- Job: joins two vertical lift pins to the arm that carries a paintbrush, and rises with them by 20 mm.
- Datum: the middle of its underside; x points along the arm.
- Pins: 10 mm in diameter, at y = -14 and y = 18. They end 3 mm above the datum and have M4 threads, 9 mm deep, in their tops.
- Below: a fixed body, 32 x 56 mm, whose top is 0.5 mm under the datum when the lift is down. That lowest height must be adjustable with the arm in place.
- Above: the arm, 28 mm wide, centred on y = 0. It has 4.5 mm holes at x = ±11 and a 4 mm dowel hole, 6 mm deep, at the datum's axis.
- Loads from the arm: 0.5 N·m of tilt, 0.4 N·m of twist.
- Wet paint. One a year.

Tilt is the load to watch: the pins stand in a row across the arm, so only the width of their own ends resists it. 0.5 N·m is 0.25 N·m on each pin, or 50 N at its radius of 5 mm; a tightened M4 screw clamps with over 1 kN, so the joint stays shut. Twist is lighter: 0.4 N·m over pins 32 mm apart is 12.5 N on each. The yoke has to hold both pins parallel and at the right distance, so their seats are bored in one set-up. It is milled from aluminium 6061-T6, with the outline of the body below, 32 x 56 mm, and anodised black.

The thickness of 10 mm adds up from below: a 3 mm seat for the pin, 2.5 mm of web for the screw to clamp, and a 4.5 mm counterbore that sinks the M4 head under the arm.

Two M4 threads at x = ±11 take the arm's screws, and a reamed 4 mm hole takes its dowel. Two more M4 threads go through at y = -21, outside the arm's width. Set screws in them stand on the fixed body and set the lowest height, within reach of a key.

CAD program (CadQuery, mm):

```python
"""Yoke. It joins the two lift pins to the arm and rises with them."""

import cadquery as cq

SIDES = (-1, 1)
CLEARANCE = {3: 3.4, 4: 4.5, 5: 5.5, 6: 6.6, 8: 9}
CBORE_D, CBORE_DEPTH = 8, 4.5  # takes an M4 cap head
LEAD_IN = 0.5
REAM_STOCK, REAM_ROOM = 0.2, 1.5  # the drill is smaller than the reamer, and goes deeper in a blind hole
DOWEL_D = 4
DOWEL_SUNK = 5
CARRIAGE_L = 56
UPRIGHT_W = 32
MODULE = 1
TEETH = 20
PITCH_R = MODULE * TEETH / 2
PIN_D = 10
PIN_SEAT = 3
RACK_Y, PIN_Y = -(PITCH_R + PIN_D / 2 - MODULE), 18
YOKE_T = 10
DEPTH_SCREWS = [(s * 11, -21) for s in SIDES]
ARM_SCREW_X = 11


def reamed(body, places, d, depth):
    """A blind dowel hole."""
    return (
        body.pushPoints(places)
        .cskHole(d, d + 2 * 0.3, 90, depth)
        .pushPoints(places)
        .hole(d - REAM_STOCK, depth + REAM_ROOM)
    )


pins = [(0, y) for y in (RACK_Y, PIN_Y)]
yoke = (
    cq.Workplane("XY")
    .box(UPRIGHT_W, CARRIAGE_L, YOKE_T, centered=(True, True, False))
    # An H7 bore with its lead-in.
    .pushPoints(pins)
    .circle(PIN_D / 2)
    .cutBlind(PIN_SEAT)
    .faces("<Z")
    .edges("%CIRCLE")
    .chamfer(LEAD_IN)
    .faces(">Z")
    .workplane(origin=(0, 0, YOKE_T))
    .pushPoints(pins)
    .cboreHole(CLEARANCE[4], CBORE_D, CBORE_DEPTH)
    .pushPoints(DEPTH_SCREWS + [(s * ARM_SCREW_X, 0) for s in SIDES])
    .hole(4)
)
yoke = reamed(yoke, [(0, 0)], DOWEL_D, DOWEL_SUNK)

result = yoke
```
